Four a year are needed of this end for an open guard frame round a small motorised gimbal, which must stay in sight and in reach of a hexagon key. Four round spacers, 8 mm across with M4 threads in their ends, meet its inner face at the corners of a rectangle 86 mm wide and 136 mm high, whose centre lies 75 mm below the lid. The lid rests on top and has two 3.4 mm holes 50 mm apart, centred over the width, 3.2 mm outward from the spacers' ends. The frame carries its own weight, cable ties and an occasional knock, and hands brush past its outer face.

The plate only guards, since the gimbal hangs from the lid, so a flat ring is enough. It is laser cut from 6.35 mm aluminium, 100 × 150 mm outside, with a 74 × 116 mm opening that leaves the gimbal open to eye and key.

The thickness comes from the lid's screws. They enter the top edge, where an M3 thread leaves 1.7 mm of metal on each side. The thread is 10 mm deep, and the 17 mm strip at the top holds it with room to spare.

The spacers' holes are 4.5 mm, 7 mm in from the edges, and countersunk to 9 mm so that the screw heads lie flush where hands pass. The countersink ends 11.5 mm from the side, inside the 13 mm strip.

CAD program (CadQuery, mm):

```python
"""Unit plate."""

import cadquery as cq

PLATE_1_4 = 6.35
CLEAR = {2: 2.4, 2.5: 2.9, 3: 3.4, 4: 4.5, 5: 5.5, 6: 6.6}  # clearance holes by thread
TAPPED = {3: 10, 4: 13, 5: 16, 6: 19}  # depth of blind tapped holes by thread
UNIT = (100, 150, 192)

UNIT_SPACERS = (UNIT[0] - 14, UNIT[1] - 14)
UNIT_LID_SCREWS = 50

window = (
    cq.Workplane("XY")
    .rect(UNIT[0] - 26, UNIT[1] - 34)
    .extrude(PLATE_1_4)
    .edges("|Z")
    .fillet(10)
)

plate = (
    cq.Workplane("XY")
    .rect(*UNIT[:2])
    .extrude(PLATE_1_4)
    .edges("|Z")
    .fillet(3)
    .cut(window)
    .faces(">Z")
    .workplane(origin=(0, 0, PLATE_1_4))
    .rect(*UNIT_SPACERS, forConstruction=True)
    .vertices()
    .cskHole(CLEAR[4], CLEAR[4] + 2 * 2.25, 90)
    .copyWorkplane(cq.Workplane("XZ", origin=(0, UNIT[1] / 2, PLATE_1_4 / 2)))
    .pushPoints([(k * UNIT_LID_SCREWS / 2, 0) for k in (-1, 1)])
    .circle(3 / 2)
    .cutBlind(TAPPED[3])
)

result = plate
```
